Please design a small pinion that turns on a fixed, hardened 1.5 mm pin in a servo's gear train. Its lower end is fixed in an aluminium wheel that drives it; higher up it drives the next wheel. Datum: its lower end, z=0, in millimetres.

- Driving wheel: seat ⌀2.7 H7, z=0 to 1.8, torque up to 15 mN m.
- Driven wheel: 32 teeth, module 0.3, 20°, shift -0.5, aluminium, face z=2.15 to 3.25, axis 6.15 away. The pinion turns 32 times for its 9.
- Another gear on the same pin rests on the pinion's upper end at z=3.55, turning the same way but slower.

Speed is up to 4,040 rpm, in grease. Nothing but the wheel's seat may hold the two together. Yearly need: 100,000.

The ratio gives 9 teeth, and the 6.15 mm centres give a shift of +0.5. That is just above the 0.47 at which a 9-tooth pinion stops being undercut, so the roots stay full.

Tooth force is 15 / 1.35 = 11 N. The root circle is ⌀2.25 and the bore ⌀1.525, which leaves a wall of 0.36 mm. That calls for steel: 16MnCr5, turned, hobbed and case-hardened. The case is only 0.06 mm deep, because so small a bore can't be ground after hardening and must keep its size.

For the joint I turn the lower 1.8 mm of the teeth down to ⌀2.74. The remaining stubs press 0.02 mm a side into the wheel's seat like a knurl, and the full teeth above form the shoulder. This needs no key and no second set of teeth.

The bore runs with 0.025 mm of play, part of which the press takes up. At the top a nose 0.2 mm long, also ⌀2.74, carries the next gear, so the two rub at a smaller radius than the tooth tips.

The model, in build123d:

```python
"""First pinion."""

import math
from collections import namedtuple
from build123d import *

LEAD_IN = 0.3
Gear = namedtuple("Gear", "module teeth shift tip_d thinning angle", defaults=[20])
FINE = 0.3
PINION_1 = Gear(FINE, 9, 0.5, 3.5, 0.04)
EDGE = 0.1
SMALL_SEAT_D = 2.7
STUB_PRESS = 0.04
MIDDLE_PIN_D = 1.5
FAST_PLAY = 0.025
PINION_1_L = 3.55
STUB_1_L = 1.8
NOSE_L = 0.2
ON_BASE = (Align.CENTER, Align.CENTER, Align.MIN)


def polar(r, degrees):
    return r * math.cos(math.radians(degrees)), r * math.sin(math.radians(degrees))


def root_d(gear):
    return gear.module * (gear.teeth + 2 * gear.shift - 2.5)


def flank(gear, inner_d):
    """Radius and half angle of a tooth at five points of its involute."""
    alpha, pitch_d = math.radians(gear.angle), gear.module * gear.teeth
    base_d = pitch_d * math.cos(alpha)
    half = (math.pi / 2 + 2 * gear.shift * math.tan(alpha)) / gear.teeth - gear.thinning / pitch_d + math.tan(alpha) - alpha
    start, end = (math.sqrt((max(d, base_d) / base_d) ** 2 - 1) for d in (inner_d, gear.tip_d))
    rolls = [math.sqrt(start ** 2 + (end ** 2 - start ** 2) * k / 4) for k in range(5)]
    return [(base_d / 2 * math.hypot(1, t), math.degrees(half - t + math.atan(t))) for t in rolls]


def toothed(gear, inner_d=None):
    """The outline of a gear, with a tooth on +x."""
    inner_d, pitch = inner_d or root_d(gear), 360 / gear.teeth
    points, edges = flank(gear, inner_d), []
    (foot_r, foot), (tip_r, tip), root_r = points[0], points[-1], inner_d / 2
    for a in (k * pitch for k in range(gear.teeth)):
        for side in (-1, 1):
            edges.append(Edge.make_three_point_arc(*(polar(r, a + side * half) for r, half in points[::2])))
            if foot_r > root_r + 1e-6:
                edges.append(Edge.make_line(polar(root_r, a + side * foot), polar(foot_r, a + side * foot)))
        edges.append(Edge.make_three_point_arc(*(polar(tip_r, a + t) for t in (-tip, 0, tip))))
        edges.append(Edge.make_three_point_arc(*(polar(root_r, a + t) for t in (foot, pitch / 2, pitch - foot))))
    face = Face(Wire(edges))
    return face if face.normal_at().Z > 0 else -face


def round_section(points):
    """The half section of a round piece, from (radius, z) corners."""
    with BuildSketch(Plane.XZ) as section:
        with BuildLine():
            Polyline(*points, close=True)
        make_face()
    return section.sketch


gear = PINION_1
length = PINION_1_L
bore = MIDDLE_PIN_D + FAST_PLAY
seat_d = SMALL_SEAT_D
stub_l = STUB_1_L
stub_on_top = False
nose_l = NOSE_L

stub_r, (end, way) = (seat_d + STUB_PRESS) / 2, (length, -1) if stub_on_top else (0, 1)
with BuildPart() as piece:
    extrude(toothed(gear), length)
    revolve(round_section([(stub_r - EDGE, end), (stub_r, end + way * LEAD_IN), (stub_r, end + way * stub_l),
                           (gear.tip_d, end + way * stub_l), (gear.tip_d, end)]), mode=Mode.SUBTRACT)
    if nose_l:
        revolve(round_section([(stub_r, length), (stub_r, length - nose_l), (gear.tip_d, length - nose_l), (gear.tip_d, length)]), mode=Mode.SUBTRACT)
    Cylinder(bore / 2, length, align=ON_BASE, mode=Mode.SUBTRACT)

result = piece.part
```
